The lid of a steering servo's gear room also mounts the servo in a car. Heights are from the servo's underside, x from mid-length; axes lie at y = 0.

- It meets a case of 40.5 × 20 mm nominal outline at z 26.7. The case's tongue is 0.9 mm high, 1.22 mm in from that outline. A 0.4 mm O-ring lies in the case's face, in a groove 0.55 to 1.05 mm in from the outline.
- Four 2 mm tapping screws come up at x ±17.75, y ±7.5, to z 32.3.
- Mounting plate: top face at z 27.3, fixings at 49.5 × 10 mm through 4.5 mm rubber grommets.
- Output axis, x −10.25: wheel 17.4 mm across up to z 32.3; bearing 10 × 2.5 mm from z 35.3, 190 N; O-ring of 0.6 mm cord on a 5.3 mm neck, z 38.4 to 39.2.
- The wheel's 2 mm stop pin, at 5.9 mm radius, reaches z 34.5. Stop it 95° each way from −x, at 250 N.
- Pin bushes 3.5 × 1.9 mm from z 35.1, at x 0.65 and 9.8, 150 N. The 2 mm centre pin, at x 0.65, reaches z 37.4.
- The gears on both pins reach z 35; the wheel on the centre pin is 14.9 mm across from z 32.6.
- A horn sweeps above z 40.
- Splashes; 30,000 yearly.

Bearing, bushes and stops must all stay in line with the case below, so one moulding holds them. Glass-filled nylon gives the stiffness, and a straight-pull mould suits 30,000 a year.

Walls are 1.2 mm, but only 0.9 mm is left over the centre pin. Round the output wheel the room is 17.8 mm across at the joint, which gives at least 0.15 mm of clearance after draft and leaves 1.1 mm of wall, just enough to cover the joint's O-ring groove. The bearing is a push fit in a 10.02 mm seat. Above it the shaft hole is 6.25 mm, which squeezes the O-ring by a fifth, and a cone leads the ring in.

Two lugs run from the roof to the side walls and stop the pin. Their faces are hollowed to the pin's round to spread the 250 N, and they are cored from below to avoid thick plastic. Ribs tie the bearing housing to the bush bosses.

The ears are 2.5 mm thick, with open-ended holes and a rib at the root. The screws form their own thread in tapered 1.7 mm pilot holes. A shallow recess takes a label.

The part in CadQuery (millimetres):

```python
"""Top cover."""

import math
import cadquery as cq

CASE_L, CASE_W, CORNER_R = 40.5, 20, 0.9
WALL = 1.2
DRAFT = 0.5
SEAM_HIGH = 26.7
SCREW_X, SCREW_Y, COLUMN_R = 17.75, 7.5, 2
SCREW_D = 2
SCREW_PILOT = 1.7
LEAD_IN, ROOT_R = 0.3, 0.25
SHOULDER_Z, PANEL_Z, PANEL_W = 37.6, 38.4, 18.7
NOSE_X, NOSE_Z = -18, 36.8
SLOPE_X, SLOPE_Z = 2, 34.2
RAMP_X, RAMP_FOOT_X = 13.2, 17.6
GROOVE_W, BUMP_R, BUMP_BLEND, EDGE_R, BOSS_BLEND = 1.2, 2, 0.6, 0.25, 0.7
BOSS_FOOT_D, BOSS_D, BOSS_Z = 13.6, 12, 39.1
CROWN_D, CROWN_Z = 9.7, 39.3
LABEL_X = 7.3
LABEL_L = 10.4
LABEL_W = 16
LABEL_R = 0.5
LABEL_SINK = 0.25
EAR_SPAN, EAR_W, EAR_Z, EAR_T, EAR_R = 54.8, 18.5, 27.3, 2.5, 1.4
MOUNT_L, MOUNT_W, MOUNT_D, MOUNT_SLOT = 49.5, 10, 4.5, 2.5
SINK_D, SINK_SHIFT = 4.9, 0.35
EAR_RIB_W, EAR_RIB_H, EAR_RIB_L = 1, 1.3, 6.6
SECOND_CENTRES = 9.15
OUTPUT_CENTRES = 10.9


def involute(angle):
    return math.tan(angle) - angle


def mate(pinion, count, centres, topping=0):
    """The wheel of so many teeth, shifted to run with the pinion at these centres."""
    module, teeth, pinion_shift, angle, _ = pinion
    alpha, both = math.radians(angle), teeth + count
    working = math.acos(module * both / 2 * math.cos(alpha) / centres)
    shift = both * (involute(working) - involute(alpha)) / (2 * math.tan(alpha)) - pinion_shift
    return module, count, round(shift, 2), angle, topping


def tip_d(gear):
    module, teeth, shift, _, topping = gear
    return module * (teeth + 2 + 2 * shift) - topping


PINION_TOPPING = 0.05  # off each pinion's tip diameter, so that its teeth end in a land
PINION_3 = (0.5, 10, 0.25, 25, PINION_TOPPING)  # module, teeth, shift, angle, topping
OUTPUT_WHEEL = mate(PINION_3, 33, OUTPUT_CENTRES, 0.16)
FACE_1, FACE_2, FACE_3, OUTPUT_FACE = 1.1, 1.2, 2.4, 5
GEAR_GAP = 0.3
BREAK = 0.1
END_FLOAT = 0.1  # at each end of every gear, so that the case can't clamp it
PIN_D = 2
CENTRE_PIN_L = 15
BUSH_D, BUSH_L, BUSH_PROUD, BUSH_TIGHT = 3.5, 1.9, 0.1, 0.03  # the bushes' knurl stands 0.1 proud and bites into the plastic; they are drawn plain
SEAT_PLAY = 0.02  # the rings that stand are a push fit in the plastic and are shut in by the cover
OUTPUT_X = -10.25
CENTRE_X = OUTPUT_X + OUTPUT_CENTRES
SECOND_X = CENTRE_X + SECOND_CENTRES
DECK_Z = 24.2
WHEEL_1_Z = DECK_Z + BUSH_PROUD + END_FLOAT
WHEEL_2_Z = WHEEL_1_Z + FACE_1 + GEAR_GAP
OUTPUT_Z = WHEEL_2_Z + FACE_2 + GEAR_GAP
OUTPUT_TOP = OUTPUT_Z + OUTPUT_FACE
WHEEL_3_Z = OUTPUT_TOP + GEAR_GAP
STACK_TOP = WHEEL_3_Z + FACE_3
BUSH_Z = STACK_TOP + END_FLOAT
DECK_BUSH_Z = DECK_Z + BUSH_PROUD - BUSH_L
WHEEL_ROOM_D = tip_d(OUTPUT_WHEEL) + 0.4
BEARING_OUTSIDE, BEARING_WIDTH = 10, 2.5  # MR106, one each side of the wheel: up to 190 N on each at stall, against a static rating of 218 N
UPPER_BEARING_Z = STACK_TOP + GEAR_GAP
RING_LAND, RING_RELIEF = 0.45, 0.15  # a shoulder touches one ring only
SHAFT_HOLE = 6.25
SEAL_MOUTH_D, SEAL_MOUTH_L = 6.7, 0.5  # a cone, wider than the ring, leads it into the cover's hole
STOP_PIN_D = 2
STOP_R, TRAVEL, LUG_T, LUG_Y, LUG_SEAT, LUG_CORE_W, LUG_CORE_L = 5.9, 95, 3.2, 4.7, 0.35, 1.2, 2  # the lugs take 250 N at stall
SCREWS = [(sx * SCREW_X, sy * SCREW_Y) for sx in (-1, 1) for sy in (-1, 1)]


def level(z, x=0):
    return cq.Workplane("XY", origin=(x, 0, z))


def rounded(length, width, r):
    return cq.Sketch().rect(length, width).vertices().fillet(r).reset()


def outline(z, inset=0):
    """The case's plan at height z."""
    return level(z).placeSketch(rounded(CASE_L - 2 * inset, CASE_W - 2 * inset, max(CORNER_R - inset, 0.4)))


def discs(z, d, places):
    return level(z).pushPoints(places).circle(d / 2)


def patch(z, x0, x1, width, y=0):
    return level(z).moveTo((x0 + x1) / 2, y).rect(x1 - x0, width)


def section(points):
    """A closed outline of (x, z) points in the middle plane."""
    return cq.Workplane("XZ").polyline(points).close()


def turned(points, x=0):
    """The solid of revolution of (radius, z) points about an upright axis at x."""
    return section([(x + r, z) for r, z in points]).revolve(360, (x, 0, 0), (x, 1, 0))


def polar(r, angle):
    return r * math.cos(angle), r * math.sin(angle)


def roof_z(x):
    """Height of the long slope at x."""
    return SHOULDER_Z - (x - SLOPE_X) * (SHOULDER_Z - SLOPE_Z) / (CASE_L / 2 - SLOPE_X)


def roofed(plan, sink=0):
    """The drafted prism over a plan, up to the roof's shoulder less sink."""
    end = CASE_L / 2
    under_roof = section([(-end, SEAM_HIGH), (end, SEAM_HIGH), (end, SLOPE_Z - sink), (SLOPE_X, SHOULDER_Z - sink),
                          (NOSE_X, SHOULDER_Z - sink), (-end, NOSE_Z - sink)]).extrude(CASE_W, both=True)
    return plan.extrude(PANEL_Z - SEAM_HIGH, taper=DRAFT).intersect(under_roof)


def at_roof(edge):
    """Whether a roofed prism's wall meets its roof at this edge."""
    along_y = abs(edge.startPoint().x - edge.endPoint().x) < 1e-4
    crease = along_y and abs(edge.Center().x) < CASE_L / 2 - WALL - 0.5
    return edge.BoundingBox().zmin > SLOPE_Z - 2 * WALL and not crease


def shaft_panel():
    """The raised panel round the shaft, bevelled toward the near end."""
    foot, x0, x1 = NOSE_Z - 0.3, 0.3 - CASE_L / 2, CENTRE_X - GROOVE_W
    plan = (
        cq.Sketch()
        .push([((x0 + x1) / 2, 0)])
        .rect(x1 - x0, PANEL_W + 0.2)
        .reset()
        .vertices("<X")
        .fillet(1)
        .reset()
    )
    bevel = section([(NOSE_X, PANEL_Z), (-CASE_L / 2, NOSE_Z - 0.1), (-CASE_L / 2, PANEL_Z)]).extrude(CASE_W, both=True)
    return (
        level(foot)
        .placeSketch(plan)
        .extrude(PANEL_Z - foot, taper=3)
        .cut(bevel)
        .cut(discs(foot, 2 * (BUMP_R + GROOVE_W), [(CENTRE_X, 0)]).extrude(PANEL_Z - foot))
        .faces(">Z")
        .edges()
        .fillet(EDGE_R)
    )


def label_panel():
    """The level panel that carries the label, with its ramp and the bump over the centre pin."""
    foot = SLOPE_Z - 0.5
    beyond = RAMP_FOOT_X + (RAMP_FOOT_X - RAMP_X) * (roof_z(RAMP_FOOT_X) - foot) / (PANEL_Z - roof_z(RAMP_FOOT_X))
    bump_corners = cq.selectors.BoxSelector((CENTRE_X - BREAK, -2 * BUMP_R, -1), (CENTRE_X + BREAK, 2 * BUMP_R, 1))
    plan = (
        cq.Sketch()
        .push([((CENTRE_X + CASE_L / 2) / 2, 0)])
        .rect(CASE_L / 2 - CENTRE_X, PANEL_W + 0.2)
        .reset()
        .vertices("<X")
        .fillet(1)
        .reset()
        .push([(CENTRE_X, 0)])
        .circle(BUMP_R + 0.1)
        .reset()
        .clean()
        .vertices(bump_corners)
        .fillet(BUMP_BLEND)
        .reset()
    )
    ramp = section([(RAMP_X, PANEL_Z), (beyond, foot), (CASE_L, foot), (CASE_L, PANEL_Z)]).extrude(CASE_W, both=True)
    return (
        level(foot)
        .placeSketch(plan)
        .extrude(PANEL_Z - foot, taper=1.5)
        .cut(ramp)
        .edges()
        .filter(lambda e: e.Center().x > RAMP_X + 1 and e.Center().z > foot + 1)
        .fillet(0.6)
        .faces(">Z")
        .edges()
        .fillet(EDGE_R)
    )


def shaft_boss():
    """A blended cone and a low crown round the shaft."""
    foot = PANEL_Z - 0.1
    boss = turned([(0, foot), (BOSS_FOOT_D / 2, foot), (BOSS_FOOT_D / 2, PANEL_Z), (BOSS_D / 2, BOSS_Z), (CROWN_D / 2, BOSS_Z),
                   (CROWN_D / 2 - 0.1, CROWN_Z), (0, CROWN_Z)], OUTPUT_X)
    return (
        boss.edges("%CIRCLE")
        .filter(lambda e: abs(e.radius() - BOSS_D / 2) < BREAK)
        .fillet(BOSS_BLEND)
    )


def ears():
    plan = (
        rounded(EAR_SPAN, EAR_W, EAR_R)
        .rarray(MOUNT_L, MOUNT_W, 2, 2)
        .circle(MOUNT_D / 2, mode="s")
        .reset()
        .rarray(EAR_SPAN, MOUNT_W, 2, 2)
        .rect(EAR_SPAN - MOUNT_L, MOUNT_SLOT, mode="s")
        .reset()
        .clean()
    )
    plate = level(EAR_Z).placeSketch(plan).extrude(EAR_T, taper=DRAFT)
    top, root = EAR_Z + EAR_T, CASE_L / 2 - 0.2
    for sx in (-1, 1):
        for sy in (-1, 1):
            place = cq.Vector(sx * (MOUNT_L / 2 - SINK_SHIFT), sy * MOUNT_W / 2, top - 0.8)
            plate = plate.cut(cq.Solid.makeCone(SINK_D / 2 - 1, SINK_D / 2, 0.8, place))
    rib = section([(-root - EAR_RIB_L, top), (root + EAR_RIB_L, top), (root, top + EAR_RIB_H), (-root, top + EAR_RIB_H)])
    return plate.union(rib.extrude(EAR_RIB_W / 2, both=True))


def top_cover_skin():
    label = level(PANEL_Z, LABEL_X).placeSketch(rounded(LABEL_L + 0.4, LABEL_W + 0.4, LABEL_R)).extrude(-LABEL_SINK)
    return (
        roofed(outline(SEAM_HIGH))
        .edges()
        .filter(at_roof)
        .fillet(EDGE_R)
        .union(shaft_panel())
        .union(label_panel())
        .union(shaft_boss())
        .union(ears())
        .cut(label)
    )


def top_cover_room():
    """The gear room, with everything that stands in it left out."""
    ceiling, rib_z = PANEL_Z - WALL - 0.1, UPPER_BEARING_Z + 0.4
    seat_r, seat_top = (BEARING_OUTSIDE + SEAT_PLAY) / 2, UPPER_BEARING_Z + BEARING_WIDTH + END_FLOAT
    mouth, hollow_w = seat_top + RING_RELIEF, PANEL_W - 2 * WALL
    stop_x, stop_y = polar(STOP_R, math.radians(180 - TRAVEL))
    lug_x, lug_z, lug_w = OUTPUT_X + stop_x + STOP_PIN_D / 2, OUTPUT_TOP + GEAR_GAP, CASE_W / 2 - LUG_Y
    room = roofed(outline(SEAM_HIGH, WALL), WALL).edges().filter(at_roof).fillet(ROOT_R)
    room = room.union(patch(rib_z, NOSE_X + 0.8, CENTRE_X - BUMP_R - 2 * WALL, hollow_w).extrude(ceiling - rib_z, taper=1))
    # under the label and its ramp
    ramp = section([(RAMP_X - 0.3, ceiling), (RAMP_FOOT_X + 0.2, SLOPE_Z - WALL), (CASE_L, SLOPE_Z - WALL), (CASE_L, ceiling)])
    room = room.union(
        patch(SLOPE_Z - WALL, SLOPE_X, RAMP_FOOT_X, hollow_w)
        .extrude(ceiling - 0.1 - SLOPE_Z + WALL, taper=1)
        .cut(ramp.extrude(CASE_W, both=True))
    )
    # Screw columns, bearing housing, bush bosses, ribs and the two stop lugs
    for plan, foot in [(discs(PANEL_Z, 2 * COLUMN_R + 0.2, SCREWS), SEAM_HIGH),
                       (discs(PANEL_Z, BEARING_OUTSIDE + 2 * WALL + 0.1, [(OUTPUT_X, 0)]), UPPER_BEARING_Z),
                       (discs(PANEL_Z, BUSH_D + 2 * WALL, [(CENTRE_X, 0), (SECOND_X, 0)]), BUSH_Z + BUSH_PROUD),
                       (patch(PANEL_Z, -CASE_L / 2, SECOND_X, 1), rib_z),
                       *[(patch(PANEL_Z, x - 0.5, x + 0.5, CASE_W), rib_z) for x in (CENTRE_X, SECOND_X)],
                       *[(patch(PANEL_Z, lug_x - LUG_SEAT, lug_x + LUG_T, lug_w, side * (LUG_Y + lug_w / 2)), lug_z) for side in (-1, 1)]]:
        room = room.cut(plan.extrude(foot - PANEL_Z, taper=DRAFT))
    for side in (-1, 1):  # each lug is hollowed to the stop pin's round, and cored
        pin = discs(lug_z, STOP_PIN_D + 0.05, [(OUTPUT_X + stop_x, side * stop_y)])
        room = room.union(pin.extrude(UPPER_BEARING_Z - lug_z, taper=DRAFT))
        core_x, core_y = lug_x + (LUG_T - LUG_CORE_W) / 2, side * (CASE_W / 2 - WALL - 0.1 - LUG_CORE_L / 2)
        core = patch(lug_z, core_x, core_x + LUG_CORE_W, LUG_CORE_L, core_y)
        room = room.union(core.extrude(SHOULDER_Z - WALL - lug_z, taper=DRAFT))
    room = room.union(discs(SEAM_HIGH, WHEEL_ROOM_D, [(OUTPUT_X, 0)]).extrude(lug_z - SEAM_HIGH, taper=DRAFT))
    # Bearing seat, and the hole in which the O-ring runs
    room = room.union(turned([(0, lug_z), (seat_r + LEAD_IN, lug_z), (seat_r + LEAD_IN, UPPER_BEARING_Z), (seat_r, UPPER_BEARING_Z + LEAD_IN), (seat_r, seat_top),
                              (seat_r - RING_LAND, seat_top), (seat_r - RING_LAND, mouth), (SEAL_MOUTH_D / 2, mouth), (SHAFT_HOLE / 2, mouth + SEAL_MOUTH_L),
                              (SHAFT_HOLE / 2, CROWN_Z), (0, CROWN_Z)], OUTPUT_X))
    r = (BUSH_D - BUSH_TIGHT) / 2
    for x in (CENTRE_X, SECOND_X):
        room = room.union(turned([(0, BUSH_Z), (r + 0.4, BUSH_Z), (r, BUSH_Z + 0.4), (r, BUSH_Z + BUSH_L), (0, BUSH_Z + BUSH_L)], x))
    room = room.union(discs(BUSH_Z, PIN_D + 2 * BREAK, [(CENTRE_X, 0)]).extrude(DECK_BUSH_Z + CENTRE_PIN_L + END_FLOAT - BUSH_Z))
    for x, y in SCREWS:  # pilot holes, cored up to the roof
        place = cq.Vector(x, y, SEAM_HIGH)
        depth = min(roof_z(x), NOSE_Z) - WALL - SEAM_HIGH
        room = room.union(cq.Solid.makeCone(SCREW_PILOT / 2, SCREW_PILOT / 2 - 0.08, depth, place))
        room = room.union(cq.Solid.makeCone(SCREW_D / 2 + 0.05, SCREW_PILOT / 2 - 0.05, 0.4, place))
    return room


result = top_cover_skin().cut(top_cover_room())
```
